A piston rod in the middle of a gripper must drive two fingers sideways, through one lever each. Design that lever so that a single part serves both sides: 6,000 a year.

Datum is the lever's shaft, 2.97 mm in diameter, which crosses a slot 8.6 mm wide. The rod carries a 2.5 mm pin, parallel to the shaft and 10 mm to the side. It moves 1.67 mm forward and back of level, and 0.2 mm more at one end. Both levers work on this pin, inside a slot in the rod 4 mm wide. The finger carries a 2 mm pin, 9 mm ahead of the shaft, which moves 1.5 mm to each side in a pocket 4 mm wide.

At top pressure the rod pin presses with 70 N and the finger pin answers with 78 N. Grease is put in once, and the slot is open to dry factory air.

Both pins move in straight lines while the arms swing, so their distance from the shaft changes by up to 0.17 mm. Each arm therefore ends in an open fork, its flanks straight for 0.35 mm past the pin's centre and then flared to find it in assembly.

The arms are 3.6 mm thick. Two of them can't sit side by side in the 4 mm rod slot, so the inner arm is halved to 1.75 mm; turned over, the same lever laps onto its partner. The weakest section is in a prong of that fork: 70 N at 1.2 mm, on 1.75 x 1.6 mm, gives about 110 MPa.

Wear matters more than strength. The hub is 8.4 mm long, which spreads about 105 N over the shaft at 4 MPa. The lever is milled soft from 420 flat bar and hardened to 52 HRC. Then the bore and the inner fork are ground, the fork to 0.04 mm play; the outer fork keeps 0.08 mm as hardened.

CAD program (FreeCAD, mm):

```python
"""Lever."""

from math import asin, cos, sin, sqrt
import FreeCAD as App
import Part
from FreeCAD import Vector

LENGTH = 53  # of the gripper, from its rear face to the front face, which the fingers stand out of
EDGE = 0.3  # lead-in at both ends of the bore
SLOT_W = 8.6  # lever slot, open to both narrow sides
SHAFT_X = 10
SHAFT_Z = 40
SHAFT_HOLE_D = 3
PIN_D = 2
PIN_SUNK = 4  # the finger's pin, behind the gripper's front face
ARM_IN = SHAFT_X
ARM_OUT = LENGTH - PIN_SUNK - SHAFT_Z
LEVER_T = 3.6
LEVER_R = 3.2  # round the shaft
HUB_D, HUB_L = 5.4, SLOT_W - 0.2
HUB_HOLE_D = SHAFT_HOLE_D
ROD_PIN_D = 2.5
FORK_PRONG = 1.3
FORK_PLAY_IN, FORK_PLAY_OUT = 0.04, 0.08  # the inner fork is ground, the outer stays as hardened
FORK_BACK = 0.3  # the gap's round end lies this far behind the pin
FORK_STRAIGHT, FORK_TIP, FORK_FLARE, FORK_CHAMFER = 0.35, 1.5, 0.35, 0.4
FORKS = [(ARM_IN, ROD_PIN_D + FORK_PLAY_IN, 180), (ARM_OUT, PIN_D + FORK_PLAY_OUT, 90)]  # length, gap, direction
LEVER_FILLET = 2
LAP_L, LAP_GAP = 3.2, 0.1  # the inner arms are halved, and lap on the rod pin

Z = Vector(0, 0, 1)


def both_sides(flank):
    """The points of a flank at -y, then back along the one at +y."""
    return [Vector(x, -y, 0) for x, y in flank] + [Vector(x, y, 0) for x, y in flank[::-1]]


def lever_outline():
    """The bell crank, its shaft at the origin: the inner arm along -X, the outer along +Y."""
    arms = []
    for arm, gap, angle in FORKS:
        half = gap / 2 + FORK_PRONG
        taper = asin((LEVER_R - half) / arm)
        flank = [(LEVER_R * sin(taper), LEVER_R * cos(taper)), (arm + FORK_STRAIGHT, half), (arm + FORK_TIP, half - FORK_CHAMFER)]
        turn = App.Rotation(Z, angle)
        arms.append([turn.multVec(p) for p in both_sides(flank)])
    inner, outer = arms

    # the inside corner, where the flanks of the two arms meet
    along_in = inner[1] - inner[0]
    along_out = outer[-2] - outer[-1]
    t = (outer[-1] - inner[0]).cross(along_out).z / along_in.cross(along_out).z
    corner = inner[0] + along_in * t

    middle = Vector(LEVER_R / sqrt(2), -LEVER_R / sqrt(2), 0)
    arc = Part.Arc(inner[-1], middle, outer[0]).toShape()
    flanks = Part.makePolygon(outer[:-1] + [corner] + inner[1:])
    return Part.Face(Part.Wire([arc] + flanks.Edges))


def fork_flank(arm, gap):
    """One side of a fork's gap, along the arm: straight past the pin, then flared to find it."""
    return [(arm - FORK_BACK, gap / 2), (arm + FORK_STRAIGHT, gap / 2), (arm + FORK_TIP, gap / 2 + FORK_FLARE)]


lever = lever_outline().extrude(Vector(0, 0, LEVER_T)).translated(Vector(0, 0, -LEVER_T / 2))
inside = min(lever.Edges, key=lambda e: e.CenterOfMass.distanceToPoint(Vector(-LEVER_R, LEVER_R, 0)))
lever = lever.makeFillet(LEVER_FILLET, [inside])
hub = Part.makeCylinder(HUB_D / 2, HUB_L, Vector(0, 0, -HUB_L / 2))
lever = lever.fuse(hub).removeSplitter()

for arm, gap, angle in FORKS:
    points = both_sides(fork_flank(arm, gap))
    back = Part.Arc(points[-1], Vector(arm - FORK_BACK - gap / 2, 0, 0), points[0]).toShape()
    profile = Part.Face(Part.Wire([back] + Part.makePolygon(points).Edges))
    fork = profile.extrude(Vector(0, 0, 2 * LEVER_T)).translated(Vector(0, 0, -LEVER_T))
    lever = lever.cut(fork.rotated(Vector(0, 0, 0), Z, angle))

# the lap of the inner arm
lap = Part.makeBox(ARM_IN, 2 * LEVER_R, LEVER_T, Vector(LAP_L - 2 * ARM_IN, -LEVER_R, -LAP_GAP / 2))
lever = lever.cut(lap)

lever = lever.cut(Part.makeCylinder(HUB_HOLE_D / 2, HUB_L, Vector(0, 0, -HUB_L / 2)))
for sz in (1, -1):
    lead_in = Part.makeCone(HUB_HOLE_D / 2 + EDGE, HUB_HOLE_D / 2, EDGE, Vector(0, 0, sz * HUB_L / 2), Vector(0, 0, -sz))
    lever = lever.cut(lead_in)

result = lever.removeSplitter()
Part.show(result)
```
